Two places in the robot's wrist turn a drive through a right angle, and one shaft design must serve both. Measure along it from the point where the two gear axes meet.

A mitre gear with an 8 mm bore and 2 mm keyway sits from 10.5 to 20.5, then a 0.5 mm shim. Ball bearings of 8 × 16 × 5 mm lie at 21 to 26 and 39 to 44. A rubber seal for an 8 mm shaft runs between 27 and 31. From 47 to 55 comes a hub with an 8 mm bore and 2 mm keyway: a belt pulley in one place, a reducer's input in the other. The shaft must locate the outer bearing and this hub endwise.

Peak torque is 0.7 Nm, with a belt pull of about 50 N, at up to 5,000 rpm. The gear side is greased and the belt side dry. We make 600 a year.

Something has to fill the 3 mm between the outer bearing and the hub, so I make it a collar. It is 10 mm across, from 44 to 47, and both neighbours bear on it. Its edge touches only the bearing's inner ring.

The collar rules out plain bar, so the shaft is turned, in 42CrMo4. That steel hardens where the seal's lip runs, at up to π × 0.008 × 5,000 / 60 = 2.1 m/s, and the diameters are ground afterwards.

Between 21 and 44 the journal is 8.004 mm, a light press in the bearings. Both ends are 7.99 mm, so gear and hub slide on by hand and the inner bearing passes the gear's seat freely.

Keyways for 2 × 6 mm keys are centred at 17 and 51. At 0.7 Nm a key carries 0.7 / 0.004 = 175 N, which is light for its size. The shaft is 44.5 mm long and ends flush with the gear and the pulley.

The part in FreeCAD (millimetres):

```python
"""Short cross shaft."""

import FreeCAD as App
import Part
from FreeCAD import Vector

TIGHT_8 = 0.004
PUSH = 0.01  # the seat of a keyed hub is this much under its bore, g6
SHAFT_KEY_W, SHAFT_KEY_L, SHAFT_KEY_SUNK = 2, 6, 1.2
PULLEY_W = 8
MITRE_BACK = 21
MITRE_KEY = 17
INNER_SHAFT_D = 8  # the nominal diameter of this shaft too
WRIST_BELT_W = 47  # inner faces of the pulleys
CARTRIDGE_END = 44


def spun(*corners):
    """The outline (radius, z) revolved about z."""
    points = [Vector(r, 0, z) for r, z in corners]
    face = Part.Face(Part.makePolygon(points + points[:1]))
    return face.revolve(Vector(0, 0, 0), Vector(0, 0, 1), 360)


def make_key(w, l):
    r = w / 2
    h = l / 2 - r  # from the middle to the centre of each round end
    edges = [
        Part.LineSegment(Vector(0, r, -h), Vector(0, r, h)),
        Part.Arc(Vector(0, r, h), Vector(0, 0, h + r), Vector(0, -r, h)),
        Part.LineSegment(Vector(0, -r, h), Vector(0, -r, -h)),
        Part.Arc(Vector(0, -r, -h), Vector(0, 0, -h - r), Vector(0, r, -h)),
    ]
    face = Part.Face(Part.Wire([e.toShape() for e in edges]))
    return face.extrude(Vector(w, 0, 0))


def key_place(d, z):
    return Vector(d / 2 - SHAFT_KEY_SUNK, 0, z)


MITRE_TOE = 10.5


def keyways(heights):
    key = make_key(SHAFT_KEY_W, SHAFT_KEY_L)
    return [key.translated(key_place(INNER_SHAFT_D, z)) for z in heights]


def cross_keys(pulley):
    return MITRE_KEY, pulley + PULLEY_W / 2


pulley = WRIST_BELT_W

d, end = INNER_SHAFT_D, pulley + PULLEY_W
lead = 0.3
seat_r = (d - PUSH) / 2
tight_r = (d + TIGHT_8) / 2
collar_r = (d + 2) / 2

bar = spun(
    (0, MITRE_TOE),
    (seat_r - lead, MITRE_TOE),
    (seat_r, MITRE_TOE + lead),
    (seat_r, MITRE_BACK),
    (tight_r, MITRE_BACK),
    (tight_r, CARTRIDGE_END),
    (collar_r, CARTRIDGE_END),
    (collar_r, pulley),
    (seat_r, pulley),
    (seat_r, end - lead),
    (seat_r - lead, end),
    (0, end),
)
for key in keyways(cross_keys(pulley)):
    bar = bar.cut(key)

result = bar
Part.show(result)
```
